- Outer ring of a small outrunner's bell. It holds fourteen magnets of alternate polarity and closes their magnetic circuit.
- Axis vertical; z = 0 is the motor's mounting face.
- Magnets: outer faces on a 25.46 mm circle, from z = 7 to z = 19, 0.57 g each, glued.
- Above: an aluminium cap, 27.5 mm across, with a 25.45 mm spigot from z = 17.5 to a shoulder at z = 20.5, glued.
- Below: the fixed base, top face at z = 5.
- It spins at 7,000 rpm in open air, outdoors and dry.
- Make 4,000 a year.

The magnets need iron behind them, which rules out aluminium. Mild steel carries the flux, and turning from tube wastes little of it. Paint on the outside keeps rust off.

The 25.5 mm bore slips over magnets and spigot with room for glue. The wall is 1 mm. Strength doesn't set it: each magnet pulls outward with 0.00057 x 733² x 0.012 = 3.7 N, which puts less than 1 MPa of hoop stress in the wall.

The ring is 15 mm long, from z = 5.5 to 20.5. It runs 1.5 mm past the magnets at both ends, meets the cap's shoulder and clears the base by 0.5 mm. Edges have 0.3 mm chamfers, except the upper outer one, which stays sharp to close flush against the cap.

The model, in CadQuery:

```python
"""Rotor ring."""

import cadquery as cq

MOTOR_D = 27.5
RING_Z, RING_H, RING_BORE = 5.5, 15, 25.5

a, b, c, top = RING_BORE / 2, MOTOR_D / 2, 0.3, RING_Z + RING_H
result = (
    cq.Workplane("XZ")
    .polyline([(a + c, RING_Z), (b - c, RING_Z), (b, RING_Z + c), (b, top), (a + c, top), (a, top - c), (a, RING_Z + c)])
    .close()
    .revolve(360, (0, 0), (0, 1))
)
```
